If a slider's control fails, its table runs on past the stroke, and a pair of these pads at each end has to catch it, with up to 55 kg of load on it, at up to 600 mm/s, and with 595 N of motor thrust behind it. Each sits in a 7 mm hole, 8 mm deep, in the end housing's face, on a flat 13 mm across. Measured from that face, the table's flat striking surface comes to 9 mm in normal work and must not touch; metal meets metal when it reaches 4 mm. The pad must stay in its hole without being reached again, at 5 to 40 °C; 12,000 are needed a year.

The pad has to give by a few millimetres and recover, so it is moulded in thermoplastic polyurethane, parted and gated under its head.

The head is 6 mm thick. That leaves 3 mm free at the end of the stroke and 2 mm of squash before the metal parts meet. At 12 mm across it stays on its flat. Each pad of the pair takes 298 N. The ring of its head that bears round the hole has about 70 mm², and 298 / 70 = 4.3 MPa, which the material should bear with a few tenths of a millimetre of squash; this is to be tested.

The pads do not stop a full load at full speed. It brings ½ × 55 × 0.6² = 9.9 J, or some 11 J with the table, screw and rotor. If 298 N squashes a pad by 0.3 mm, 2 mm takes about 2 kN, so the pair takes 2 × ½ × 2 kN × 2 mm = 4 J, and the thrust uses up 595 N × 2 mm = 1.2 J of that. About 3 J is left for the load, and metal strikes metal with some 8 J still to stop. No pad cures this in the 5 mm between normal work and metal. A head 8 mm thick would leave 1 mm free and 4 mm of squash. It is a quarter softer, so by the same estimate the pair takes 2 × ½ × 3 kN × 4 mm = 12 J, against 11 J + 595 N × 4 mm = 13.4 J. Squashed to half its height, it would also spread to some 17 mm, well off its 13 mm flat.

It takes a shock absorber at each end of the machine, for 20 J over 12 mm (11 J + 595 N × 12 mm = 18 J), set to stop the table 1 mm before metal meets. That needs 13 mm at each end where the brief leaves 5 mm, so the lead engineer has to choose: a slider body 16 mm longer, with rails, screw and band to match, or 16 mm less stroke in all. The longer body is the better choice, as it keeps the stroke. Either way the pad keeps its shape, and OVERTRAVEL in the model grows by 8 mm. Until the absorbers are there, the pads must not be relied on to stop a full load at full speed.

The 6 mm long stem is 7.2 mm across, with two barbs of 7.6 mm, so it grips the 7 mm hole without glue or a screw. A 3.5 mm hollow runs up the stem and halfway into the head. It lets the barbs fold inward as the pad is pushed in, and keeps the moulded section thin.

The model, in FreeCAD:

```python
"""Stop pad. Its head bears on the housing's milled face, and two barbs on its hollow stem hold it there."""

import FreeCAD as App
import Part
from FreeCAD import Vector
from math import radians, tan

STROKE = 300
OVERTRAVEL = 3  # at each end, up to the pads
LEAD_IN = 0.3
BODY_L = 420
DRAFT = 1
PIN_DRAFT = 1
PAD_D = 12
PAD_STEM_D = 7
PAD_STEM_L = 6
PAD_GRIP = 0.2
PAD_BARB_D = 7.6
PAD_BARB_L = 2
PAD_CORE_D = 3.5
TABLE_L = 110
PAD_STEP = 4
PAD_TRAVEL = (BODY_L - TABLE_L - STROKE) / 2 - OVERTRAVEL
PAD_T = PAD_TRAVEL + PAD_STEP


def turned(steps):
    """A solid of revolution about z through (diameter, z)."""
    points = [Vector(d / 2, 0, z) for d, z in steps]
    profile = Part.Face(Part.makePolygon(points + points[:1]))
    return Part.makeSolid(profile.revolve(Vector(0, 0, 0), Vector(0, 0, 1), 360).Shells[0])


def core_pin(d, depth, draft=PIN_DRAFT):
    """A cored hole, d at its mouth, down from z = 0."""
    return Part.makeCone(d / 2, d / 2 - depth * tan(radians(draft)), depth, Vector(0, 0, 0), Vector(0, 0, -1))


stem = PAD_STEM_D + PAD_GRIP
crown = PAD_D - 2 * PAD_T * tan(radians(DRAFT))
hollow = core_pin(PAD_CORE_D, PAD_STEM_L + PAD_T / 2)
barbs = [(d, k * PAD_BARB_L + rise - PAD_STEM_L) for k in (1, 2) for d, rise in ((PAD_BARB_D, 0), (stem, LEAD_IN))]

pad = turned([(0, -PAD_STEM_L), (PAD_STEM_D - 1, -PAD_STEM_L), *barbs, (stem, 0), (PAD_D, 0), (crown, PAD_T), (0, PAD_T)])
rim = [e for e in pad.Edges if isinstance(e.Curve, Part.Circle) and abs(e.CenterOfMass.z - PAD_T) < 0.001]
pad = pad.makeFillet(0.5, rim)
hollow = hollow.rotated(Vector(0, 0, 0), Vector(1, 0, 0), 180).translated(Vector(0, 0, -PAD_STEM_L))
pad = pad.cut(hollow)

result = pad
Part.show(result)
```
